This fork carries a camera ball under an aircraft and turns it about the upright pan axis; 12 a year.

Datum: ball centre. The ball's radius is 134 mm, with flats at ±108 mm across the level tilt axis, about which it swings 130°. On that axis a hollow shaft end faces the fork at 109.5 mm on each side, with four M4 threads on a 15.5 mm radius. The pan motor's shaft has the same four threads and faces down at 275.5 mm above the centre. The tilt screws must go in from outside the ball. The pan shaft's go in from below, before the ball is fitted.

On the way up the fork passes a 136 mm hole in the belly, about 205 mm above the centre. Six cables of 1.6 mm run from the pan shaft's bore to the hollow shaft on one side, and must not rub on the ball. Ball and contents are under 8 kg at 3.8 g; drag is about 80 N. Rain and sun.

The fork wraps round a ball, carries a neck and hides a cable, all in one curved body. It is printed in PA12 powder; 12 a year wouldn't repay a mould. Grey paint keeps off the sun, which makes bare nylon brittle.

The shell fits between radii of 136 and 142 mm, so it clears the ball by 2 mm and stands out little in the airflow. At the tilt axis the inside is flat at 109.5 mm and the body is up to 32 mm thick. Deep counterbores there leave 8 mm under the M4 heads.

The neck is 130 mm across, which leaves 3 mm round it in the belly. It is hollow, with a 4 mm wall and an 8 mm top for the pan shaft's screws. 80 N of drag at 275 mm is 22 N m, under 0.5 MPa in that wall. The top works far harder: as a flat plate between the pan shaft's 39 mm face and the wall, it sees about 20 MPa from that moment and 8 kg at 3.8 g. PA12 breaks at about 45 MPa, so it holds. It lets the fork lean by about 0.5°, which takes 0.6 mm of the 3 mm gap in the belly. Its foot flares out into the shell.

A 20 mm hole in the top takes the cables. They follow a 10 mm channel cut into one arm's inner face, with 2.2 mm of nylon left outside. The channel is open toward the ball, and loose cables would sag out of it and the neck, across the 2 mm gap, and rub. So before the ball is fitted, they are bonded with neutral-cure silicone to the neck's wall and into the channel. Side by side they take 9.6 mm of its width and 1.6 mm of its depth. That is 3.8 mm where the shell follows the ball, which leaves 2.2 mm for silicone to cover them and still end below the edges, and grows to 30 mm at the tilt axis. The silicone stops short of the hollow shaft, where the cables stay free to twist as the ball swings.

The model, in CadQuery:

```python
"""Yoke."""

import cadquery as cq

PLATE = 4
BALL_AT = (0, 1233, 485)
BALL_FLAT = 108
YOKE_R = (136, 142)
STRAP = 58
NECK_D = 130
SHAFT_BOLTS = 15.5
SHAFT_OUT = 6.5
DECK_Z = 745
SHEET = 3

WAYS = (-1, 1)
PAN_DRIVE_Z = DECK_Z + SHEET + 15 + PLATE
YOKE_FLAT = BALL_FLAT - 5 + SHAFT_OUT


def ball_body(r, flat):
    ball = cq.Workplane("XY").sphere(r).intersect(cq.Workplane("XY").box(400, 400, 2 * flat))
    return ball.rotate((0, 0, 0), (0, 1, 0), 90)


top = PAN_DRIVE_Z - SHAFT_OUT - BALL_AT[2]

flare = (
    cq.Workplane("YZ")
    .moveTo(STRAP, 0)
    .spline([(STRAP + 3, 50), (STRAP + 16, 90), (STRAP + 34, 112)], includeCurrent=True)
    .lineTo(STRAP + 34, 150)
    .lineTo(-STRAP - 34, 150)
    .lineTo(-STRAP - 34, 112)
    .spline([(-STRAP - 16, 90), (-STRAP - 3, 50), (-STRAP, 0)], includeCurrent=True)
    .close()
    .extrude(150, both=True)
)
neck = (
    cq.Workplane("XZ")
    .polyline([
        (0, 105),
        (NECK_D / 2 + 12, 105),
        (NECK_D / 2 + 12, 146),
        (NECK_D / 2 + 3, 150),
        (NECK_D / 2 + 3, 168),
        (NECK_D / 2, 170),
        (NECK_D / 2, top),
        (0, top),
    ])
    .close()
    .revolve(360, (0, 0, 0), (0, 1, 0))
)
hollow = cq.Workplane("XY", origin=(0, 0, top - 8)).circle(NECK_D / 2 - 4).extrude(-(top - 60))
# for the cables, to the hollow trunnion; silicone holds them below its edges
channel = (
    cq.Workplane("XY")
    .sphere(YOKE_R[1] - 2.2)
    .intersect(cq.Workplane("XY", origin=(-200, -5, -8)).box(200, 10, 200, centered=False))
)

yoke = (
    cq.Workplane("YZ")
    .circle(STRAP)
    .extrude(150, both=True)
    .union(flare)
    .intersect(cq.Workplane("XY").sphere(YOKE_R[1]))
    .union(neck)
    .cut(ball_body(YOKE_R[0], YOKE_FLAT))
    .cut(hollow)
    .cut(channel)
)

shaft_end = cq.Workplane("XY", origin=(0, 0, top - 15))
yoke = yoke.cut(shaft_end.circle(20 / 2).extrude(30))
yoke = yoke.cut(shaft_end.polarArray(SHAFT_BOLTS, 45, 360, 4).circle(4.5 / 2).extrude(30))

for way in WAYS:
    side = cq.Plane(origin=(way * (YOKE_FLAT + 38), 0, 0), xDir=(0, 1, 0), normal=(way, 0, 0))
    yoke = (
        yoke.copyWorkplane(cq.Workplane(side))
        .polarArray(SHAFT_BOLTS, 45, 360, 4)
        .cboreHole(4.5, 8, 30, 40)
    )

result = yoke
```
